- Turns a drive through 90° inside a robot's wrist. Datum: the point where the two axes meet; distances run back along this part's axis.
- Mate: a 20-tooth straight bevel gear, module 3, ratio 1:1.
- Two 40 × 52 × 7 bearings carry it, at 36 to 43 and 63 to 70, followed by a 0.5 mm shim and a 1.5 mm snap ring.
- A seal's lip runs on Ø38 between 75 and 82.
- The drive tube is bonded in from behind by a 36-tooth spline, module 0.8, reaching forward to 51. Its Ø33 shoulder stops at 86.
- A second shaft turns inside. Its 17 × 35 × 10 bearing sits at 30 to 40, held by a circlip in front; its 20 × 32 × 7 seal sits at 43 to 50.
- 20 N m peak, 2,080 rpm. Grease in front, dry behind.
- 800 a year; no tooth grinding.

This is a gear, a hollow shaft and a housing in one turned piece of 16MnCr5. Separate pieces would not fit between the Ø35 inner bearing and the Ø40 outer ones.

The steps fall in order of assembly. Outside come a Ø43 shoulder, the Ø40 seats, the snap-ring groove, the Ø38 seal track and a tapered end that opens the lip. Inside, the bore narrows from Ø35 to Ø32 to the spline, so the broach runs out freely into the seal's bore.

The thinnest wall that passes the full torque is 2.5 mm, where the first outer seat overlaps the inner bearing for 4 mm. At 20 N m the shear there is about 4 MPa.

The teeth are 9 mm wide and carry 20/0.027 = 740 N. They are milled with full round roots, and 0.1 mm comes off them for backlash, because hardening moves them and they stay unground. The bearing seats are ground.

The part in CadQuery (millimetres):

```python
"""B bevel pinion."""

import math

import cadquery as cq


def polar(radius, angle):
    return radius * math.cos(math.radians(angle)), radius * math.sin(math.radians(angle))


def steps(start, *lands):
    """Corners (diameter, z) of a stepped round: each land is (diameter, z at which it ends)."""
    starts = [start, *[z for _, z in lands]]
    return [corner for (d, z), z0 in zip(lands, starts) for corner in ((d, z0), (d, z))]


LEAD_IN = 0.5
TIGHT = 0.012


def turned(outside, inside):
    """A turned blank: corners (diameter, z) outside and inside, both with z rising. Square outer corners are chamfered."""
    ring = [cq.Vector(d / 2, z) for d, z in [*outside, *reversed(inside)]]
    corners = []
    for before, here, after in zip(ring[-1:] + ring, ring, ring[1:] + ring[:1]):
        a, b = here - before, after - here
        along, away = a.normalized(), b.normalized()
        square = here.x > 5 and along.cross(away).z > 0.99 and min(a.Length, b.Length) > 2.5 * LEAD_IN
        corners += [here - along * LEAD_IN, here + away * LEAD_IN] if square else [here]
    return cq.Workplane("XZ").polyline([(p.x, p.y) for p in corners]).close().revolve(360, (0, 0), (0, 1))


PRESSURE_ANGLE = math.radians(20)


def half_gap(module, teeth, radius, angle, backlash):
    """Half the angle of an involute tooth gap at a radius."""
    pitch = module * teeth / 2
    roll = math.acos(min(1, pitch * math.cos(angle) / radius))
    return math.degrees(math.pi / 2 / teeth + backlash / 2 / pitch + math.tan(roll) - roll - math.tan(angle) + angle)


B_SEAL = (38, 52, 7)
SHAFT_SEAL = (20, 32, 7)
BEARINGS = {6808: (40, 52, 7)}
SNAP_RING = (38.5, 43.1, 1.5)
SHAFT_CIRCLIP = (30.2, 37, 1.5)
B_BEARINGS = (36, 63)
B_CARTRIDGE_END = 82
SHIM, MITRE_BACK = 0.5, 30  # each bevel gear is set by a shim, chosen from 0.3 to 0.7; another takes the play out of the B pinion's bearings
B_PINION_RING = B_BEARINGS[1] + BEARINGS[6808][2] + SHIM

# Straight bevel teeth with full round roots, on a 45 degree cone whose apex is the origin, the first gap on +X
MITRE_MODULE, MITRE_TEETH, MITRE_WIDTH, MITRE_FACE = 3, 20, 9, 26
MITRE_BACKLASH = 0.1  # off each gear: half of it may go in hardening
MITRE_CONE = MITRE_MODULE * MITRE_TEETH / math.sqrt(2)

# An involute spline that centres on its flanks
SPLINE_MODULE, SPLINE_TEETH = 0.8, 36
SPLINE_ANGLE = math.radians(25)  # the shop's steepest hob, in place of 30
SPLINE_BORE = round(SPLINE_MODULE * (SPLINE_TEETH - 2), 2)
SPLINE_Z0, SPLINE_Z1 = 50, B_CARTRIDGE_END + 4


def heel(height):
    """(radius, z) on the heel of the bevel teeth, at a height above the pitch cone."""
    return (MITRE_CONE + height) / math.sqrt(2), (MITRE_CONE - height) / math.sqrt(2)


def blank():
    tip, root = heel(0.95 * MITRE_MODULE), heel(-1.6 * MITRE_MODULE)
    toe = [c * (1 - MITRE_WIDTH / MITRE_CONE) for c in tip]
    crown = [(2 * r, z) for r, z in (toe, tip, root)]
    lands = steps(
        root[1],
        (43, B_BEARINGS[0]),
        (40 + TIGHT, B_PINION_RING - 0.1),
        (SNAP_RING[0], B_PINION_RING + SNAP_RING[2]),
        (39.8, B_CARTRIDGE_END - B_SEAL[2] - 1),
        (B_SEAL[0], B_CARTRIDGE_END),
    )
    bores = steps(
        MITRE_FACE,
        (35 - TIGHT, MITRE_BACK + 10),
        (SHAFT_SEAL[1], SPLINE_Z0),
        (SPLINE_BORE, SPLINE_Z1),
    )
    return turned(
        [*crown, *lands, (B_SEAL[0] - 3, SPLINE_Z1)],
        [(2 * (toe[0] + toe[1] - MITRE_FACE), MITRE_FACE), *bores],
    )


def mitre_gaps():
    # (across, height) at the root's middle, the involute's foot, its middle and above the tip
    foot, over = MITRE_CONE * math.cos(PRESSURE_ANGLE), MITRE_CONE + 1.2 * MITRE_MODULE
    points = [
        polar(r, half_gap(MITRE_MODULE, MITRE_TEETH * math.sqrt(2), r, PRESSURE_ANGLE, MITRE_BACKLASH))
        for r in (foot, (foot + over) / 2, over)
    ]
    root = foot * (foot - points[0][1]) / points[0][0]  # of the arc that runs smoothly into both flanks
    flank = [(y, x - MITRE_CONE) for x, y in ((root, 0), *points)]
    other = [(-a, h) for a, h in flank]

    r, z = heel(0)
    rim = (
        cq.Workplane(cq.Plane(origin=(r, 0, z), xDir=(0, 1, 0), normal=(-1, 0, -1)))
        .moveTo(*other[1])
        .threePointArc(flank[0], flank[1])
        .threePointArc(flank[2], flank[3])
        .lineTo(*other[3])
        .threePointArc(other[2], other[1])
        .close()
        .val()
    )
    gap = cq.Solid.makeLoft([rim.scale(k) for k in (0.93 - MITRE_WIDTH / MITRE_CONE, 1.05)], True)
    return cq.Workplane("XY").newObject(
        [gap.rotate((0, 0, 0), (0, 0, 1), 360 * k / MITRE_TEETH) for k in range(MITRE_TEETH)]
    )


def broach():
    pitch = SPLINE_MODULE * SPLINE_TEETH / 2
    root, over = pitch - 1.25 * SPLINE_MODULE, pitch + 1.1 * SPLINE_MODULE
    flank = [
        polar(r, half_gap(SPLINE_MODULE, SPLINE_TEETH, r, SPLINE_ANGLE, 0))
        for r in (root, (root + over) / 2, over)
    ]
    other = [(x, -y) for x, y in flank]
    length = SPLINE_Z1 - SPLINE_Z0
    plane = cq.Plane(origin=(0, 0, SPLINE_Z0))

    gap = (
        cq.Workplane(plane)
        .moveTo(*flank[0])
        .threePointArc(flank[1], flank[2])
        .lineTo(over + SPLINE_MODULE, 0)
        .lineTo(*other[2])
        .threePointArc(other[1], other[0])
        .close()
        .extrude(length)
        .val()
    )
    gaps = cq.Workplane("XY").newObject(
        [gap.rotate((0, 0, 0), (0, 0, 1), 360 * (k + 0.5) / SPLINE_TEETH) for k in range(SPLINE_TEETH)]
    )
    tip = SPLINE_MODULE * (SPLINE_TEETH + 2)
    return cq.Workplane(plane).circle((tip + 0.15 * SPLINE_MODULE) / 2).extrude(length).cut(gaps)


# A groove for the circlip, turned into the bore
groove = cq.Workplane("XY", origin=(0, 0, MITRE_BACK - 1.6)).circle(SHAFT_CIRCLIP[1] / 2).extrude(1.6)

pinion = blank().cut(groove).cut(mitre_gaps()).cut(broach())

result = pinion
```
